We need the cross members that tie front and rear legs together in a welded floor cabinet under a robot. Two sit at the bottom and two directly under the 12 mm top plate.

- Legs: 50 mm square tube, corners rounded to 4.5 mm, with 420 mm between facing sides.
- Top pair only: two bearers, 25 mm wide and 50 mm tall, butt against the inner side, 120 mm either side of the rail's middle, flush with its upper face.
- Worst load, in an emergency stop: 5.2 kN down at one bearer and 3.4 kN up at the other.

The side panels are cut to whatever height you leave. Indoors, painted after welding. One design for all four places; 1,200 a year.

The top pair sets the size, and the bottom pair takes the same piece so that the saw has one length to cut.

I use 50 × 25 × 2 mm rectangular tube in S235, laid flat. Its 50 mm width matches the legs, so both sides finish flush, and 25 mm of height leaves most of the side open. Square cuts at 420 mm butt on the flats of the legs for welding. The rail's two side walls stand over the legs' rounded corners, 0.8 mm clear at their inside and 4.5 mm at their outside, and the weld has to fill that gap.

Taken as simply supported, the leg nearer the heavy bearer carries 5.2 × 330/420 − 3.4 × 90/420 = 3.36 kN. At 90 mm from the leg that is 302 N m. With the tube's rounded corners the section modulus is about 2,290 mm³, so the stress is near 130 MPa against a yield of 235. The top plate, welded on, will take some of this, but I don't count on it. The tube needs no holes or end preparation.

CAD program (build123d, mm):

```python
"""Short rail, drawn standing on one end: z runs along it from that end, x across its 50 mm width, y over its 25 mm height."""

import math
from build123d import *

LEAD = 0.5
EDGE_BREAK = 0.4
PITCH = {3: 0.5, 4: 0.7, 5: 0.8, 6: 1, 8: 1.25, 10: 1.5, 12: 1.75, 16: 2}
RAMP_ANGLE = 30
CAB_D = 520
LEG = 50
RAIL_H = 25
RAIL_WALL = 2
OPEN_D = CAB_D - 2 * LEG
WAYS = {"+X": (1, 0, 0), "-X": (-1, 0, 0), "+Y": (0, 1, 0), "-Y": (0, -1, 0), "+Z": (0, 0, 1), "-Z": (0, 0, -1)}


def tap_drill(cut):
    """Pitch, and diameter and depth of the drilled hole."""
    pitch = cut.pitch or PITCH[cut.d]
    return pitch, (round(cut.d - pitch + 0.01, 1) if cut.d < 14 else round(2 * (cut.d - pitch)) / 2), cut.depth + 2.5 * pitch


def machine(cuts):
    """Takes the features off the part that is being built."""
    for cut in cuts:
        if cut.kind == "face":
            (x0, y0), (x1, y1) = cut.at
            with Locations(cut.plane.location * Pos(x0, y0)):
                Box(x1 - x0, y1 - y0, cut.depth, align=Align.MIN, mode=Mode.SUBTRACT)
            continue
        r = cut.d / 2
        if cut.kind == "tap":
            _, d, depth = tap_drill(cut)
            side = [(r, 0), (r, -cut.depth), (d / 2, -cut.depth), (d / 2, -depth), (0, -depth)]
        elif cut.kind == "seat":
            side = [(r + LEAD, 0), (r, -LEAD), (r, -cut.depth), (0, -cut.depth)]
        elif cut.kind == "ramp":
            side = [(r + cut.depth * math.tan(math.radians(RAMP_ANGLE)), 0), (r, -cut.depth), (0, -cut.depth)]
        elif cut.kind == "spigot":
            side = [(r, 0), (r, -cut.depth), (cut.cored / 2, -cut.depth), (cut.cored / 2, -LEAD), (cut.cored / 2 - LEAD, 0)]
        elif cut.kind == "back":
            side = [(r, 0), (r, -cut.depth), (cut.cored / 2, -cut.depth), (cut.cored / 2, 0)]
        elif cut.kind == "point":
            side = [(r, 0), (r, -cut.depth), (0, -cut.depth - r / math.tan(math.radians(59)))]
        elif cut.kind == "sink":
            side = [(r, 0), (0, -r)]
        else:
            side = [(r, 0), (r, -cut.depth), (0, -cut.depth)]
        with Locations(*[cut.plane.location * Pos(*p) for p in cut.at]):
            add(spun(side if cut.kind in ("spigot", "back") else [(0, 0), *side]), mode=Mode.SUBTRACT)


def spun(points):
    """The solid of revolution about Z of an outline (r, z)."""
    with BuildPart() as part:
        with BuildSketch(Plane.XZ):
            with BuildLine():
                Polyline(*points, close=True)
            make_face()
        revolve(axis=Axis.Z)
    return part.part


def slab(width, height, radius=0, at=(0, 0)):
    with BuildSketch() as sketch:
        with Locations(at):
            RectangleRounded(width, height, radius) if radius else Rectangle(width, height)
    return sketch.sketch


def plate(blank, thickness, cuts=(), broken=()):
    """broken: the sides, "+Z" or "-Z", on which the outline's edge is broken."""
    with BuildPart() as part:
        extrude(blank, amount=thickness, dir=(0, 0, 1))
        for side in broken:
            chamfer(part.faces().sort_by(Axis((0, 0, 0), WAYS[side]))[-1].outer_wire().edges(), EDGE_BREAK)
        machine(cuts)
    return part.part


def pierced(shape, *openings):
    """An outline less its openings: sketches, or pairs of a diameter and its places."""
    with BuildSketch() as sketch:
        add(shape)
        for opening in openings:
            if isinstance(opening, tuple):
                with Locations(*opening[1]):
                    Circle(opening[0] / 2, mode=Mode.SUBTRACT)
            else:
                add(opening, mode=Mode.SUBTRACT)
    return sketch.sketch


w = LEG
h = RAIL_H
wall = RAIL_WALL
r = 1.5 * RAIL_WALL
length = OPEN_D

result = plate(pierced(slab(w, h, r), slab(w - 2 * wall, h - 2 * wall, r - wall)), length)
```
